- Holds the outer ring of the crossed roller bearing on which a robot arm turns at its waist.
- Datum: the housing's front face, z = 0, outward positive.
- The bearing's outer ring is 61 mm in diameter and stands 1.2 mm proud of the face. The housing is 72 mm across, with twelve M2 threads on a 66 circle, the first at 15°.
- A 3 mm stop pin stands on the same circle at 90° and passes outward.
- Inside, a collar of 54 mm turns with the arm.
- The turning shoulder's underside is at z = 5.2, and nothing but the pin may touch it.
- The arm tilts the bearing with up to 34 N m.
- 150 a year; grease inside, dry air outside.

The screws must press on the bearing and not on the housing. So the recess for the outer ring is 1.0 mm deep against the 1.2 it stands proud, and 0.2 mm stays open under the rim when the screws are tight.

With 34 N m on twelve screws, the worst one sees 4 × 34 / (12 × 0.066) = 172 N, little for an M2. Their heads lie in counterbores 2.1 mm deep, because the shoulder passes only 0.8 mm above the ring.

Outside it matches the housing's 72 mm. The 57 mm bore leaves 1.5 mm round the turning collar and a lip 2 mm wide and 3.2 thick on the bearing. The stop pin passes through a 3.1 mm hole midway between two screws.

The ring is turned from 6061 so that recess and bore run true, then drilled.

CAD program (OpenSCAD, mm):

```openscad
// Waist ring. Here z = 0 lies 6.2 in front of the housing's face, and +Z points into the housing, against the brief's outward z.

$fn = 96;
eps = 0.01;

// crossed rollers, the outside of their housing and its circle of screws
WAIST_D = 61;
WAIST_HOUSING = 72;
WAIST_PCD = 66;
RING_Z = 1.8;
BEARING_Z = 5;
HOUSING_Z = 6.2;
NIP = 0.2;  // left open beside each ring of an output bearing, so that the screws clamp the ring
KEY_D = 3;
SLIP = 0.04;

module bolt_circle(d, count, start = 0) {
    for (k = [0 : count - 1])
        rotate([0, 0, start + 360 * k / count])
            translate([d / 2, 0, 0])
                children();
}

module cut(d, start, end) {
    translate([0, 0, start])
        cylinder(d = d, h = end - start);
}

module clamp_ring_blank() {
    bore = (WAIST_D - 4) / 2;
    pilot = (WAIST_D + SLIP) / 2;
    rim = WAIST_HOUSING / 2;
    back = HOUSING_Z - NIP;

    rotate_extrude($fn = 288)
        polygon([
            [bore, RING_Z],
            [rim - 0.3, RING_Z],
            [rim, RING_Z + 0.3],
            [rim, back],
            [pilot + 0.3, back],
            [pilot, back - 0.3],
            [pilot, BEARING_Z],
            [bore, BEARING_Z]
        ]);
}

difference() {
    clamp_ring_blank();

    bolt_circle(WAIST_PCD, 12, 15) {
        cut(2.2, RING_Z - eps, HOUSING_Z);
        cut(4.1, RING_Z - eps, RING_Z + 2.1);
    }

    // stop pin
    translate([0, WAIST_PCD / 2, 0])
        cut(KEY_D + 0.1, RING_Z - eps, HOUSING_Z);
}
```
